We need the outdoor insulator for a transformer's 400 V terminals, which stand 200 mm apart. A copper stem 42 mm across, carrying 1443 A, runs through it. All heights are from the top of the cover.

The cover is 7.9 mm thick with a 70 mm hole. A flat gasket between it and your part is pressed to 2.4 mm. Below the cover, a second insulator has a recess 71 mm across whose rim is at -9.9 mm and whose floor is at -17.9 mm; your part should reach into it, so that no straight gap leads from stem to cover. Above, a cap 69 mm across has its rim at 85 mm. Inside that rim a rubber seal, 57 mm across, is pressed between the cap's roof at 88.8 mm and your part, and is 4.8 mm thick then.

Nuts on the stem squeeze the whole stack lengthwise. All of that force must pass through gasket and cover, not through the lower insulator's floor. Expect rain outside and hot oil inside. Quantity: 900 a year, three a transformer.

The squeeze of the stem's nuts is mostly compression, which suits porcelain, and its glaze withstands rain and hot oil. The shape is round throughout, so it is turned in clay, then glazed and fired.

The foot is 92 mm across and gives the gasket a broad seat round the 70 mm hole. Below it a 66 mm spigot goes down to -14 mm. It overlaps the lower insulator by 4 mm, yet ends 3.9 mm above the recess's floor, so the force can only go into gasket and cover.

The top is at 84 mm, where the pressed seal puts it. That leaves 1 mm under the cap's rim, so the rim doesn't bear on the porcelain.

One shed, 106 mm across, overhangs the foot by 7 mm. Its underside rises 2 mm inward, from 65 mm at the rim to 67 mm at the body, so water drips off the rim, clear of the foot. If it fell 4 mm instead, to 61 mm at the body, water could creep inward and run down to the foot.

Firing may change sizes by 3%, and glaze adds 0.2 mm a face. The spigot then measures 68.4 mm at most, and the 44.5 mm bore 42.8 mm at least, so hole and stem still fit.

The model, in FreeCAD:

```python
"""LV porcelain."""

import math

import FreeCAD as App
import Part
from FreeCAD import Vector

SEAL = 2.4
SHED_UNDER, SHED_OVER, SHED_UNDER_R, SHED_OVER_R = 4, 3, 3, 4  # a shed's rim, below and above its height
PORCELAIN_EDGE = 2
LV = dict(stem=42, spigot=66, foot=92, body=69, shed=106, shed_z=69, cap_z=85)
LV_FOOT_Z = 20
LV_WAIST_Z = 28
LV_WAIST_IN = 2
LV_FOOT_R = 6
STEM_GAP = 1.25
LV_ROOT_UNDER, LV_ROOT_OVER, LV_ROOT_R, LV_BODY_R, CAP_GAP = 2, 10, 5, 3, 1  # LV_ROOT_UNDER is less than SHED_UNDER, so that water drips off the rim
LV_SPIGOT_Z = -14


def outline(points):
    """A closed face in the XZ plane through the points; a third number rounds that corner."""
    corners = [Vector(p[0], 0, p[1]) for p in points]
    pieces = []  # each corner's start, middle and end; a sharp corner is a single point
    for i, p in enumerate(points):
        corner = corners[i]
        if len(p) == 2:
            pieces.append([corner])
            continue
        radius = p[2]
        back = (corners[i - 1] - corner).normalize()
        ahead = (corners[(i + 1) % len(corners)] - corner).normalize()
        half = back.getAngle(ahead) / 2
        reach = radius / math.tan(half)
        middle = (back + ahead).normalize() * (radius / math.sin(half) - radius)
        pieces.append([corner + back * reach, corner + middle, corner + ahead * reach])

    edges = []
    for i, piece in enumerate(pieces):
        if len(piece) == 3:
            edges.append(Part.Arc(*piece).toShape())
        following = pieces[(i + 1) % len(pieces)]
        edges.append(Part.LineSegment(piece[-1], following[0]).toShape())
    return Part.Face(Part.Wire(edges))


def turned(*points):
    """A piece revolved about z from its half section (radius, height, corner as in outline)."""
    return outline(points).revolve(Vector(0, 0, 0), Vector(0, 0, 1), 360)


def shed_rim(radius, z):
    return [(radius, z - SHED_UNDER, SHED_UNDER_R), (radius, z + SHED_OVER, SHED_OVER_R)]


size = LV

bore, spigot, foot, body, z = size["stem"] / 2 + STEM_GAP, size["spigot"] / 2, size["foot"] / 2, size["body"] / 2, size["shed_z"]
low, top, waist = LV_SPIGOT_Z, size["cap_z"] - CAP_GAP, body - LV_WAIST_IN

result = turned((bore, low), (spigot, low, PORCELAIN_EDGE / 2), (spigot, SEAL), (foot, SEAL, PORCELAIN_EDGE), (foot, LV_FOOT_Z, LV_FOOT_R), (waist, LV_WAIST_Z, LV_FOOT_R),
                (waist, z - LV_ROOT_UNDER, LV_ROOT_R), *shed_rim(size["shed"] / 2, z), (body, z + LV_ROOT_OVER, LV_BODY_R), (body, top, PORCELAIN_EDGE), (bore, top))
Part.show(result)
```
